A battery box on an outdoor machine has a doorway of 610 x 190 mm, closed by a flat 2 mm steel door of 666 x 244 mm. The seal between them must keep out rain and hose water through many openings. Ten threaded bosses, 12 mm across, stand 4 mm proud of the box, and the door is bolted hard against them. From the doorway's centre they sit at 0, ±160 and ±320 mm sideways, 109 mm above and below. The seal should stay in place while the door is off. We build 200 boxes a year.

The bosses fix the closed gap at 4 mm, however hard the bolts are tightened. A seal 6 mm thick is then squeezed by a third, which closes small waves in door and box without bowing the 2 mm door much between its bolts.

The material is closed-cell EPDM foam, which doesn't soak up water. It is self-adhesive and stays on the box when the door comes off. A steel-rule die cuts it in one piece, so there is no joint at the corners to leak.

The ring follows the door outside and the doorway inside, which makes it 27 to 28 mm wide. Its ten holes are 12 mm and fit round the bosses. That leaves 8 mm of unbroken foam toward the doorway and 7 mm toward the edge.

The model, in build123d:

```python
"""Door gasket. Closed-cell EPDM foam, self-adhesive, at its free thickness.

The origin lies on the box's face, 122 mm below the doorway's centre; z points up, and y from the box to the door.
"""

from build123d import *

SIDES = (1, -1)
BOSS = (12, 17, 6, 13)  # outside, length, thread, drilled depth
DOORWAY = (610, 190)
DOORWAY_R = 8
DOOR_Z = 122
DOOR, DOOR_R = (666, 244), 6
DOOR_BOLTS = [(160 * k, DOOR_Z + s * (DOORWAY[1] / 2 + 14)) for k in range(-2, 3) for s in SIDES]
FOAM_T = 6
ACROSS = Plane(origin=(0, 0, 0), x_dir=(1, 0, 0), z_dir=(0, -1, 0))  # (x, z), seen from the box
hole = BOSS[0]
t = FOAM_T
window = DOORWAY

with BuildPart() as piece:
    with BuildSketch(ACROSS):
        with Locations((0, DOOR_Z)):
            RectangleRounded(*DOOR, DOOR_R)
            if window:
                RectangleRounded(*window, DOORWAY_R, mode=Mode.SUBTRACT)
        with Locations(DOOR_BOLTS):
            Circle(hole / 2, mode=Mode.SUBTRACT)
    extrude(amount=-t)

result = piece.part
```
